Turning base of a camera head on a robot's arm. Datum: the pan axis at the fixed post's shoulder; x forward, y left, z up, in mm.

- Post: 25 journal; bearings 25 × 37 × 7 at z 0 to 7 and 21 to 28, with a circlip above. A set screw at z 14 is reached from the front.
- Pan gearmotor: hollow 12 shaft on the axis, bore 8 for the wires, held in the post by the set screw; seat at z 35, 24 high, reaching to x -72; M3 ears at x 14 and -26, y ±20.
- Camera tower: flat foot on the plane y 50, from z 76 up; M4 screws at x ±19, z 87 and 100; wires pass at z 92 through an 18 hole.
- Cover: flat plate, 3 thick, bedded in sealant on the top at z 106; M3 screws at x -80 and 27, y -26 and 44.
- Wires rise through the post and need room to twist ±180°.
- Sweep: within 102 of the axis.
- Load: 3 kg in all, centred 120 above the upper bearing; jolts of 3 g.
- Rain. 40 a year.

The piece is a bearing housing, a motor box and a bracket at once, so I hollow it from one block of 6061-T6 and anodise it.

A 66 mm wide neck holds both bearings, with a land between them that keeps them apart. Their centres are 21 mm apart, so a 3 g jolt puts 88 N × (120 + 21) / 21 = 590 N on the upper one, light for this size of bearing.

Above the neck the box runs back to x -86 to take the motor. Its floor is 11 mm thick for the motor's M3 threads. Most walls are 3 or 4 mm, but the tower's side is 8 mm, to hold M4 threads. The open space above the motor lets the wires twist. With rounded corners the box sweeps about 97 mm.

A threaded M8 hole in the front lets a key reach the post's set screw, and a plug then closes it.

CAD program (CadQuery, mm):

```python
"""Pan housing. The origin lies on the pan axis, 90 below the brief's datum: the post's shoulder is at z 90 here."""

import cadquery as cq

LEAD_IN = 0.5
SEATS = {"6805": (25 + 0.015, 37 - 0.015, 7)}  # journal, seat and depth
CHEEK_PORT_D = 18
PAN_Z, PAN_BOX, PAN_FLOOR, PAN_BEARING_Z, PAN_SET_Z = (90, 196), (-86, 33, -32, 50), 125, (90, 111), 104
PAN_LID_SCREWS = [(x, y) for x in (-80, 27) for y in (-26, 44)]
TOWER_SCREWS, TOWER_PORT = [(x, z) for x in (-19, 19) for z in (177, 190)], (0, 182)
HEAD_MOTOR_EARS = [(x, y) for x in (14, -26) for y in (-20, 20)]


def block(x0, x1, y0, y1, z0, z1):
    return cq.Workplane("XY", origin=(x0, y0, z0)).box(x1 - x0, y1 - y0, z1 - z0, centered=False)


(x0, x1, y0, y1), (low, top), (_, seat, width) = PAN_BOX, PAN_Z, SEATS["6805"]

housing = block(x0, x1, y0, y1, PAN_FLOOR - 11, top).edges("|Z").fillet(6)
housing = housing.union(block(-x1, x1, y0, y1, low, top).edges("|Z").fillet(6))

# the pocket leaves a post around each lid screw
posts = cq.Workplane("XY", origin=(0, 0, PAN_FLOOR)).pushPoints(PAN_LID_SCREWS).circle(14 / 2).extrude(top - PAN_FLOOR)
pocket = block(x0 + 3, x1 - 4, y0 + 4, y1 - 8, PAN_FLOOR, top).cut(posts).edges("|Z").fillet(8.5)
housing = housing.cut(pocket)

# bearing seats with their lead-ins, and the bore between them
r, r_through = seat / 2, (round(seat) - 3.5) / 2
bores = (
    cq.Workplane("XZ")
    .polyline([
        (0, low),
        (r + LEAD_IN, low),
        (r, low + LEAD_IN),
        (r, low + width),
        (r_through, low + width),
        (r_through, PAN_BEARING_Z[1]),
        (r, PAN_BEARING_Z[1]),
        (r, PAN_FLOOR - LEAD_IN),
        (r + LEAD_IN, PAN_FLOOR),
        (0, PAN_FLOOR),
    ])
    .close()
    .revolve(360, (0, 0), (0, 1))
)
housing = housing.cut(bores)

# a key reaches the post's set screw; a plug closes it
housing = housing.cut(cq.Workplane("YZ", origin=(0, 0, PAN_SET_Z)).circle(8 / 2).extrude(x1))

housing = housing.cut(
    cq.Workplane("XY", origin=(0, 0, PAN_FLOOR)).pushPoints(HEAD_MOTOR_EARS).circle(3 / 2).extrude(-8.5)
)
housing = housing.cut(
    cq.Workplane("XY", origin=(0, 0, top)).pushPoints(PAN_LID_SCREWS).circle(3 / 2).extrude(-8)
)

# the tower's screws and cable port, in the side at y1
side = cq.Workplane("XZ", origin=(0, y1, 0))
housing = housing.cut(side.pushPoints(TOWER_SCREWS).circle(4 / 2).extrude(11))
housing = housing.cut(side.pushPoints([TOWER_PORT]).circle(CHEEK_PORT_D / 2).extrude(8))

result = housing
```
